We need the bed of a small screw-driven slide, 200 mm long, 1,000 a year. Heights are from its underside.

- A profile rail, 12 wide and 170 long, sits on the centreline at height 13.5, starting 27.5 from the motor end. It takes M3 screws every 25 mm.
- The guide block on it is 27 wide and starts 3 above the rail's seat. The carriage above comes down to height 25.
- A plate closes each end, with two M5 screws 30 apart at height 10 and two 3 mm dowels 35 apart at height 3.
- The customer's M4 screws come from below in two rows 20 apart, at any place along the length.
- Limit switches will be added on both sides with M3 screws.

The payload is 20 kg. The end plate's screws together pull 1.7 kN, and 5.5 kN if the motor stalls against a stop. The whole slide must stay under 2 kg, in a dry, dusty room.

Nearly every feature asked for runs the full length, so I extrude the base in 6063-T6 and saw it. The section is 42 x 24.5 mm, which passes 0.5 under the carriage.

A 28 mm channel leaves 0.5 each side of the guide block. Its floor is extruded at 14.3, then a bed 12.06 wide is milled down to 13.5, so a cut face and not the raw extrusion locates the rail. A T-groove under the bed holds nuts for the M3 screws.

Two slots underneath take M4 square nuts that slide to the customer's holes. A slot in each side takes M3 square nuts for switches. The 7 mm walls keep 1.5 mm behind those slots.

The M5 ports come from the die and are tapped 19 deep at each end. Dowel holes are reamed to 2.98 for a press fit. Each has a 2.8 pilot hole 7 deep, reamed to full size for the first 5. The last 2 mm take the reamer's tapered lead; in a hole that ended flat at 5, the pins would jam short of their depth. Clear anodising finishes it.

The model, in CadQuery:

```python
"""Base. x runs across, y up from the underside, and z along from the motor end."""

import cadquery as cq

PITCH = {2: 0.4, 2.5: 0.45, 3: 0.5, 4: 0.7, 5: 0.8}
MOUTH = 0.25  # chamfer of a tapped hole
BASE_L, BASE_W, BASE_H, BASE_R = 200, 42, 24.5, 0.5
CHANNEL_W, FLOOR_H = 28, 14.3
BED_H, BED_W, BED_AT, BED_R = 13.5, 12.06, 23, 4.2  # milled bed that locates the rail
PORT_M, PORT_PITCH, PORT_H = 5, 30, 10
PORT_THREAD = 19
SIDE_SLOT_H, SLOT_GAP = 19, 3.6
SIDE_LIP, SLOT_W, SLOT_D, SLOT_R = 1.2, 6.6, 4.3, 0.4  # a DIN 562 M3 square nut goes in edgewise through the mouth and rolls flat
RAIL_GAP = 5
RAIL_LIP, RAIL_SLOT_DEPTH, RAIL_SLOT_W = 1.8, 6.3, 8.8  # slot 5 profile groove, from the rail's bed
FOOT_PITCH, FOOT_GAP, FOOT_LIP, FOOT_W, FOOT_D = 20, 4.4, 1.8, 7.4, 3.2  # for DIN 562 M4 square nuts
VOID_PITCH, VOID_H, VOID_W, VOID_D, VOID_R = 17, 9, 4.8, 4.4, 1
DOWEL_D = 3
DOWEL_IN = 5
DOWEL_PITCH = 35
DOWEL_H = 3
DOWEL_TIGHT = DOWEL_D - 0.02
DOWEL_DRILL = DOWEL_D - 0.2
DOWEL_DRILL_PAST = 2  # room for the reamer's tapered lead


def both_sides(x, y):
    return [(side * x, y) for side in (-1, 1)]


PORTS = both_sides(PORT_PITCH / 2, PORT_H)
DOWELS = both_sides(DOWEL_PITCH / 2, DOWEL_H)


def tapped(size, thread):
    """The room of a tapped hole from z = 0 up: mouth and thread."""
    r = size / 2
    return (
        cq.Workplane("XZ")
        .polyline([(0, 0), (r + MOUTH, 0), (r, MOUTH), (r, thread), (0, thread)])
        .close()
        .revolve(360, (0, 0), (0, 1))
    )


def dowel_hole(diameter, depth, past):
    """The room of a reamed hole from z = 0 up: mouth, seat and the drilled end."""
    r, drill_r = diameter / 2, DOWEL_DRILL / 2
    return (
        cq.Workplane("XZ")
        .polyline([
            (0, 0), (r + MOUTH, 0), (r, MOUTH), (r, depth),
            (drill_r, depth), (drill_r, depth + past), (0, depth + past),
        ])
        .close()
        .revolve(360, (0, 0), (0, 1))
    )


def bars(places, width, height):
    """Rectangular bars along the whole base."""
    return cq.Workplane("XY").pushPoints(places).rect(width, height).extrude(BASE_L)


def rounded_bars(places, width, height, radius):
    return bars(places, width, height).edges("|Z").fillet(radius)


def is_lip(edge):
    """Whether a lengthwise edge is a corner of a slot's mouth."""
    c = edge.Center()
    return (
        abs(abs(c.y - SIDE_SLOT_H) - SLOT_GAP / 2) < 1e-4
        or abs(abs(c.x) - RAIL_GAP / 2) < 1e-4
        or abs(abs(abs(c.x) - FOOT_PITCH / 2) - FOOT_GAP / 2) < 1e-4
    )


base = (
    bars([(0, BASE_H / 2)], BASE_W, BASE_H)
    .cut(bars([(0, FLOOR_H + BASE_H / 2)], CHANNEL_W, BASE_H))
    .edges("|Z")
    .fillet(BASE_R)
)

# side slots, for limit switches
base = base.cut(bars(both_sides(BASE_W / 2, SIDE_SLOT_H), 2 * SIDE_LIP, SLOT_GAP))
base = base.cut(rounded_bars(both_sides(BASE_W / 2 - SIDE_LIP - SLOT_D / 2, SIDE_SLOT_H), SLOT_D, SLOT_W, SLOT_R))

# rail slot
rail_slot_d = RAIL_SLOT_DEPTH - RAIL_LIP
base = base.cut(bars([(0, BED_H)], RAIL_GAP, 2 * RAIL_LIP))
base = base.cut(rounded_bars([(0, BED_H - RAIL_LIP - rail_slot_d / 2)], RAIL_SLOT_W, rail_slot_d, SLOT_R))

# mounting slots
base = base.cut(bars(both_sides(FOOT_PITCH / 2, 0), FOOT_GAP, 2 * FOOT_LIP))
base = base.cut(rounded_bars(both_sides(FOOT_PITCH / 2, FOOT_LIP + FOOT_D / 2), FOOT_W, FOOT_D, SLOT_R))

base = base.edges("|Z").filter(is_lip).fillet(SLOT_R)

base = base.cut(cq.Workplane("XY").pushPoints(PORTS).circle((PORT_M - PITCH[PORT_M]) / 2).extrude(BASE_L))
base = base.cut(rounded_bars(both_sides(VOID_PITCH / 2, VOID_H), VOID_W, VOID_D, VOID_R))

bed = (
    cq.Workplane("XY")
    .box(BED_W, FLOOR_H - BED_H, BASE_L, centered=(True, False, False))
    .edges("|Y")
    .fillet(BED_R)
    .translate((0, BED_H, BED_AT))
)
base = base.cut(bed)

end_holes = [(PORTS, tapped(PORT_M, PORT_THREAD)), (DOWELS, dowel_hole(DOWEL_TIGHT, DOWEL_IN, DOWEL_DRILL_PAST))]
for places, hole in end_holes:
    for x, y in places:
        near = hole.translate((x, y, 0))
        base = base.cut(near).cut(near.mirror("XY", (0, 0, BASE_L / 2)))

result = base
```
